Three robots a year each need a part that holds the 3.1 kg battery against rubber stops and also carries the pull knob that frees the brakes. Taking distances rearward from the stops and heights from the top of a steel shelf, the battery's rear face is at 77 mm and its top at 102.5 mm, each liable to vary by 2 mm; the shelf has two M5 threads at 102 mm, 32 mm apart across the robot, and the knob's M10 body needs a panel face at 161 mm, give or take 2 mm, with its axis at 46 mm height. The knob is pulled rearward by hand with up to 100 N, its cable is long enough for the part to be laid aside with the knob in it, the battery stands on foam pads that are squeezed by 1.5 mm, a 6 mm pad is available for its top, and it must be changed through a rear opening.

One strip can reach over the battery, down its back, along the shelf and up to the knob, so I make it as a single 3 mm steel strip, 56 mm wide, with three bends. Laser cutting and bending suit three a year, and zinc protects it.

Length and height need different answers to the battery's tolerance. For length, the two shelf holes are slots of 12 x 5.5 mm, which give an M5 screw about 3 mm each way: the clamp is pushed up to the battery and then tightened. For height, the top lip stands 4.5 mm above the battery, so the 6 mm pad is squeezed by 1.5 mm. With the pads beneath, that still leaves 1 mm of squeeze on a battery 2 mm short.

The upturned toe has a 10.2 mm hole for the knob. A 100 N pull acts about 44.5 mm above the middle of the foot. 4,450 N mm on the 45 x 3 mm that remain beside the slots is 66 MPa, well within S235. Two screws free the whole clamp from behind.

The model, in CadQuery:

```python
"""Battery clamp. It slides on its slots until it holds the battery against the stops; the pads take up the case's height. Its toe carries the brakes' release knob.
x runs rearward and z up from the floor: the stops' faces lie at x = 32, and the shelf's top at z = 104."""

import cadquery as cq

PLATE_Z, PLATE_T = 23, 6  # the robot's base plate: height of its underside, and thickness
DECK_Z = PLATE_Z + PLATE_T
CASTER_H = 100
BRIDGE_T = 4
BRIDGE_Z = CASTER_H + BRIDGE_T
MAST_X = 5
MAST_W = 40  # 40 x 40 profile, slot 8
MAST_BACK = MAST_X + MAST_W / 2
BATTERY = (77, 181, 167)  # sold to 2 mm each way, so it lies between rubber stops, a sliding clamp and foam pads
TRAY_T = 2
TRAY_Z = DECK_Z + BRIDGE_T
BATTERY_STOP = (12, 10.1, 5)
PAD_GAP = 4.5
TRAY_FLOOR = TRAY_Z + TRAY_T
BATTERY_X, BATTERY_Z = MAST_BACK + TRAY_T + BATTERY_STOP[2] + BATTERY[0] / 2, TRAY_FLOOR + PAD_GAP
CLAMP_T = 3
CLAMP_W = 56
CLAMP_LIP = 25
CLAMP_HOLES = [(134, -16), (134, 16)]
CLAMP_SLOT = 12
RELEASE_X, RELEASE_Z = 193, 150  # the brakes' release knob stands in the clamp's upturned toe
RELEASE_D = 10
CLEARANCE = {2.5: 2.9, 3: 3.4, 4: 4.5, 5: 5.5, 6: 6.6, 8: 9}

FAR = 400
BATTERY_BACK, CLAMP_Z = BATTERY_X + BATTERY[0] / 2, BATTERY_Z + BATTERY[2] + PAD_GAP

lip = BATTERY_BACK - CLAMP_LIP
toe, tip = RELEASE_X - CLAMP_T / 2, RELEASE_Z + 1.5 * RELEASE_D
inner, outer = CLAMP_T, 2 * CLAMP_T  # bend radii

clamp = (
    cq.Workplane("XZ")
    .moveTo(lip, CLAMP_Z + CLAMP_T)
    .hLineTo(BATTERY_BACK + CLAMP_T - outer)
    .tangentArcPoint((outer, -outer))
    .vLineTo(BRIDGE_Z + CLAMP_T + inner)
    .tangentArcPoint((inner, -inner))
    .hLineTo(RELEASE_X - CLAMP_T - inner)
    .tangentArcPoint((inner, inner))
    .vLineTo(tip)
    .hLineTo(RELEASE_X)
    .vLineTo(BRIDGE_Z + outer)
    .tangentArcPoint((-outer, -outer))
    .hLineTo(BATTERY_BACK + outer)
    .tangentArcPoint((-outer, outer))
    .vLineTo(CLAMP_Z - inner)
    .tangentArcPoint((-inner, inner))
    .hLineTo(lip)
    .close()
    .extrude(CLAMP_W / 2, both=True)
)

# the free corners of the lip and the toe
clamp = clamp.faces("<X").edges("|Z").fillet(3)
clamp = clamp.faces(cq.selectors.NearestToPointSelector((toe, 0, tip))).edges("|X").fillet(3)

slots = cq.Workplane("XY").pushPoints(CLAMP_HOLES).slot2D(CLAMP_SLOT, CLEARANCE[5]).extrude(FAR)
release = (
    cq.Workplane("YZ", origin=(RELEASE_X, 0, RELEASE_Z))
    .circle(RELEASE_D / 2 + 0.1)
    .extrude(-CLAMP_T)
)

result = clamp.cut(slots).cut(release)
```
